- Turns a motor's rotation through 90° in a small gearbox, at 3.75 to 1, and drives the next wheel. It runs loose on a 2 mm steel axle.
- Datum: where the motor's axis crosses the axle; u runs along the axle.
- Motor pinion: 8 teeth, module 0.5, 5.2 mm across the tips. It reaches from 10.5 to 5.5 mm from the axle.
- Next wheel: 38 teeth, module 0.5, shift −0.35, 12.0 mm from the axle, at u −0.7 to 0.8.
- A collar at u 4.92 takes the thrust. A steel ring, 3 mm outside, faces the other end at u −1.7.
- A parallel shaft leaves 10.5 mm of radius.
- 3,200 rpm; 0.66 mN·m in work, 2.6 stalled.
- 2,000 a year.

Thirty face teeth against the motor's eight give 3.75 to 1. They stand on a rim 16 mm across, with tips at u 1.7. The pinion reaches 2.6 mm from its axis, so it dips 0.9 mm into gaps 1.2 mm deep. The flanks lean from 5° at a radius of 6.8 mm to 27° at 8.2 mm.

The next wheel is driven by a 10-tooth pinion on the same piece, on the toothed side of the crown. Acetal moulding makes both in one shot, as the face teeth and the pinion lie along the draw.

The rim is about 1 mm thick and the web 1.1 mm, with 0.35 mm radii where the web meets rim and hub. A 6.4 mm hub carries the pinion's foot.

The whole is 6.5 mm long, inside the 6.62 mm between collar and ring. The pinion's end has only a 0.1 mm bore chamfer, to keep a face for the steel ring.

The part in CadQuery (millimetres):

```python
"""Crown gear. z = 0 is the crown's back, at u 4.9; z runs toward -u, to the pinion's end at u -1.6."""

from math import acos, cos, pi, radians, sin, tan
import cadquery as cq

MODULE = 0.5
PRESSURE_ANGLE = 20
TOOTH_THINNING = 0.04
PINION = (10, 0.35, 6.2, 4.1)  # contact ratio 1.33, and 1.13 when the bores' play has opened the mesh
CROWN_TEETH = 30
CROWN_D = 16
CROWN_RIM = 1
CROWN_HEIGHT = 3.2
CROWN_WEB = 1.1
CROWN_HUB_D, CROWN_HUB_HEIGHT = 6.4, 2  # at the pinion's foot
CROWN_LENGTH = 6.5
CROWN_EDGE = 0.6
CROWN_DEPTH = 1.2
CROWN_FLANKS = [(6.8, 0.35, 5), (8.2, 0.25, 27)]  # radius, tip land and flank angle of the face teeth
ROOT_RADIUS = 0.35  # where hub and rim meet a web
DRAFT = 1
LOOSE_BORE = 2.05
LEAD_IN = 0.3
THRUST_EDGE = 0.1  # the mouth of a bore whose face runs on a steel spacer


def polar(radius, angle):
    return radius * cos(angle), radius * sin(angle)


def gear_outline(teeth, shift, tip_d, root_d, phase=0):
    """Involute teeth with round roots. Phase 0 puts a tooth on +x, 0.5 a gap."""
    pressure = radians(PRESSURE_ANGLE)
    base = MODULE * teeth / 2 * cos(pressure)
    root = root_d / 2
    foot = max(base, root + 0.25 * MODULE)
    pitch = 2 * pi / teeth

    def half(radius):
        roll = acos(min(1, base / radius))
        return (pi / 2 + 2 * shift * tan(pressure) - TOOTH_THINNING / MODULE) / teeth + tan(pressure) - pressure - tan(roll) + roll

    radii = [foot + (tip_d / 2 - foot) * k / 4 for k in range(5)]
    outline = cq.Workplane("XY").moveTo(*polar(foot, phase * pitch - half(foot)))
    for k in range(teeth):
        middle = (k + phase) * pitch
        rise = [polar(r, middle - half(r)) for r in radii]
        fall = [polar(r, middle + half(r)) for r in reversed(radii)]
        outline = (
            outline.spline(rise[1:], includeCurrent=True)
            .threePointArc(polar(tip_d / 2, middle), fall[0])
            .spline(fall[1:], includeCurrent=True)
            .threePointArc(polar(root, middle + pitch / 2), polar(foot, middle + pitch - half(foot)))
        )
    return outline.close()


def bore(d, start, end, start_edge=LEAD_IN, end_edge=LEAD_IN):
    """The room of a bore along z, with a chamfer at both mouths."""
    r = d / 2
    return (
        cq.Workplane("XZ")
        .polyline([(0, start), (r + start_edge, start), (r, start + start_edge), (r, end - end_edge), (r + end_edge, end), (0, end)])
        .close()
        .revolve(360, (0, 0, 0), (0, 1, 0))
    )


def crown_gap():
    """One gap between the crown's face teeth; its flanks lean more toward the outside."""
    floor, top = CROWN_HEIGHT - CROWN_DEPTH, CROWN_HEIGHT
    sections = []
    for radius, land, angle in CROWN_FLANKS:
        mouth = pi * radius / CROWN_TEETH - land / 2
        bottom = mouth - CROWN_DEPTH * tan(radians(angle))
        corners = [(-bottom, floor), (bottom, floor), (mouth, top), (-mouth, top)]
        sections.append(cq.Wire.makePolygon([cq.Vector(radius, y, z) for y, z in corners], close=True))
    return cq.Solid.makeLoft(sections, True)


outer, inner, hub = CROWN_D / 2, CROWN_D / 2 - CROWN_RIM, CROWN_HUB_D / 2
lean = (CROWN_HEIGHT - CROWN_WEB) * tan(radians(DRAFT))
cup = (
    cq.Workplane("XZ")
    .polyline([(0, 0), (outer, 0), (outer - lean, CROWN_HEIGHT), (inner, CROWN_HEIGHT), (inner - lean, CROWN_WEB), (hub, CROWN_WEB), (hub, CROWN_HUB_HEIGHT), (0, CROWN_HUB_HEIGHT)])
    .close()
    .revolve(360, (0, 0, 0), (0, 1, 0))
    .edges("%CIRCLE and >>Z[1]")
    .fillet(ROOT_RADIUS)
    .edges("%CIRCLE and <Z")
    .fillet(CROWN_EDGE)
)
gap = crown_gap()
gaps = cq.Workplane("XY").polarArray(0, 0, 360, CROWN_TEETH).eachpoint(lambda loc: gap.moved(loc))

result = (
    cup.cut(gaps)
    .union(gear_outline(*PINION).extrude(CROWN_LENGTH))
    .cut(bore(LOOSE_BORE, 0, CROWN_LENGTH, end_edge=THRUST_EDGE))
)
```
